A chest of drawers is open below its lowest drawer, and needs a closure against dust that also helps to keep the base square. The opening is 850 mm wide between the sides and 370 mm deep between the plinth and a board at the rear. Above it, all at one level, are surfaces to glue to: a front rail that overlaps the opening by 27 mm, and a drawer track 20 mm wide along each side. There is about 90 mm of free height beneath, and glue blocks will be set in the corners from below. It carries no drawer, only dust and the odd sock. The room's humidity varies between 35 and 75 %, and 2,000 chests are built a year.

With no drawer to carry, this can be the thinnest sheet that handles well: 3 mm plywood. As a glued sheet it is still stiff in its own plane, which is what keeps the base from racking. Plywood also moves little with humidity, so it won't push the sides apart as a solid board would.

It is a plain rectangle of 849 × 369 mm, cut on the panel saw. That leaves 0.5 mm at each edge, so it drops into the opening of a case that is already glued up, without trimming. The gap is too narrow to matter for dust.

There are no holes, notches or rebates. The front rail and the two tracks give glue faces about 26 and 19 mm wide, and the corner blocks back it up from below. The faces stay bare, as the sheet isn't seen and glue needs raw wood.

CAD program (CadQuery, mm):

```python
"""Case bottom."""

import cadquery as cq

DEPTH = 430
OPENING = 850
TOP_NOSE = 6
LIP_NOSE = 3
LIP_D = 24
SKIN = 3
PLINTH_T = 15
RELIEF = 0.5
REAR_Y = DEPTH - TOP_NOSE
BACK_Y = REAR_Y - SKIN  # rear face of the board at the rear; the chest's 3 mm back lies behind it
FRAME_Y = LIP_D - LIP_NOSE
x = OPENING - 2 * RELIEF
y = BACK_Y - FRAME_Y - 2 * (PLINTH_T + RELIEF)
z = SKIN

result = cq.Workplane("XY").box(x, y, z, centered=(True, False, False))
```
